The front end of a gantry beam has to ride on two rail carriages. Design the piece between them.

Put the datum on the rail's centre line, over the middle of the first carriage; x runs along the rail. The second carriage is at x = -112. Each has a steel body 50.5 mm long and 44 mm wide, and four M5 threads, 6 mm deep, in a 36 x 32 mm pattern. The beam's flat foot covers x = -162 to -97 and at least 32 mm to either side of the rail's centre line. It is located by a 5 mm dowel at x = -130 and held by five M8 screws at (-139, ±23), (-121, ±23) and (-108, 0), which come from above and reach 12 mm below the foot. The foot must lie 15 mm above the carriages.

The gantry is driven from its other end, 916 mm away, at up to 30 m/s², so mass here counts. Weight on the piece is up to 200 N. The pull of the drive also turns the beam out of square with up to 600 N m, which this joint shares with the one at the driven end. We need 400 a year.

Everything at this end is dragged along through the beam, so I want it light. A plain aluminium plate, 192 x 60 x 15 mm, weighs under 0.5 kg; in steel it would be almost three times that. Along x it runs from the beam's outer edge at -162 to 30, just past the first carriage's steel body.

The beam's foot covers part of the carriage screws. All eight therefore sit in counterbores 8 mm deep, which puts their 5 mm heads 3 mm below the surface. The 7 mm left beneath them is clamped, and an M5 x 12 screw reaches 5 mm into the carriage.

The beam's five M8 threads go right through, and the screws use 12 mm of the 15. The dowel is pressed 8 mm deep at x = -130. The plate is milled in two set-ups, and the dowel hole is reamed in a jig.

At most half of the 600 N m, 300 N m, comes to this end. The M8 screws hold it by friction: at 17 kN each, a friction of 0.15 and on average 24 mm from the dowel, 5 x 17000 x 0.15 x 0.024 = 306 N m. That leaves little in hand, so they are class 8.8, tightened with a torque wrench on clean, dry faces. The carriages, 112 mm apart, take the same turn as 300 / 0.112 = 2700 N each across the rail; four M5 screws at 6.5 kN hold 4 x 6500 x 0.15 = 3900 N.

The part in CadQuery (millimetres):

```python
"""Front carrier."""

import cadquery as cq

SIDES = (-1, 1)
CLEARANCE = {2.5: 2.9, 3: 3.4, 4: 4.5, 5: 5.5, 6: 6.6, 8: 9, 10: 11}  # ISO 273 medium
COUNTERBORE = {3: 6.5, 4: 8, 5: 9.5, 6: 11, 8: 15}
LEAD_IN = 0.4
PRESS = 0.02
DOWEL_D, DOWEL_L = 5, 16  # ISO 2338
RAILS = {20: (20, 17.5, 5, 30, 4.6, 44, 77.5, 50.5, 36, 32, 5, 6),
         15: (15, 15, 4, 28, 4.3, 34, 61.4, 39.4, 26, 26, 4, 5),
         9: (9, 6, 3, 10, 2, 20, 21.5, 12, 0, 15, 3, 3.5)}
FRONT_BEAM = (60, 45)
X_CARRIAGES = (-112, 0)
CARRIER_X = (-162, 30)
CARRIER_T = 15
BEAM_BOLTS, BEAM_DOWEL = [*[(x, s * 23) for x in (-139, -121) for s in SIDES], (-108, 0)], (-130, 0)  # with the same five at the driven end, they hold the beam square against 600 N m


def dowel_hole(point):
    """Reamed, and ending in the drill's point. The dowels are pressed half way into the piece that carries the other."""
    d, depth = DOWEL_D - PRESS, DOWEL_L / 2
    profile = [
        (0, 0),
        (d / 2 + LEAD_IN, 0),  # lead-in chamfer
        (d / 2, -LEAD_IN),
        (d / 2, -depth),
        (d / 2 - 0.1, -depth),
        (0, -depth - 0.3 * (d - 0.2)),
    ]
    return (
        cq.Workplane("XZ", origin=point)
        .polyline(profile)
        .close()
        .revolve(360, (0, 0), (0, 1))
    )


def carriage_holes(size, middle=(0, 0)):
    along, across = RAILS[size][8:10]
    return [(middle[0] + s * along / 2, middle[1] + t * across / 2) for s in SIDES for t in SIDES]


carrier = (
    cq.Workplane("XY", origin=(sum(CARRIER_X) / 2, 0, 0))
    .box(CARRIER_X[1] - CARRIER_X[0], FRONT_BEAM[0], CARRIER_T, centered=(True, True, False))
    .faces(">Z")
    .workplane(origin=(0, 0, 0))
    .pushPoints([p for x in X_CARRIAGES for p in carriage_holes(20, (x, 0))])
    .cboreHole(CLEARANCE[5], COUNTERBORE[5], 8)
    .faces(">Z")
    .workplane(origin=(0, 0, 0))
    .pushPoints(BEAM_BOLTS)
    .hole(8)
    .cut(dowel_hole((*BEAM_DOWEL, CARRIER_T)))
)

result = carrier
```
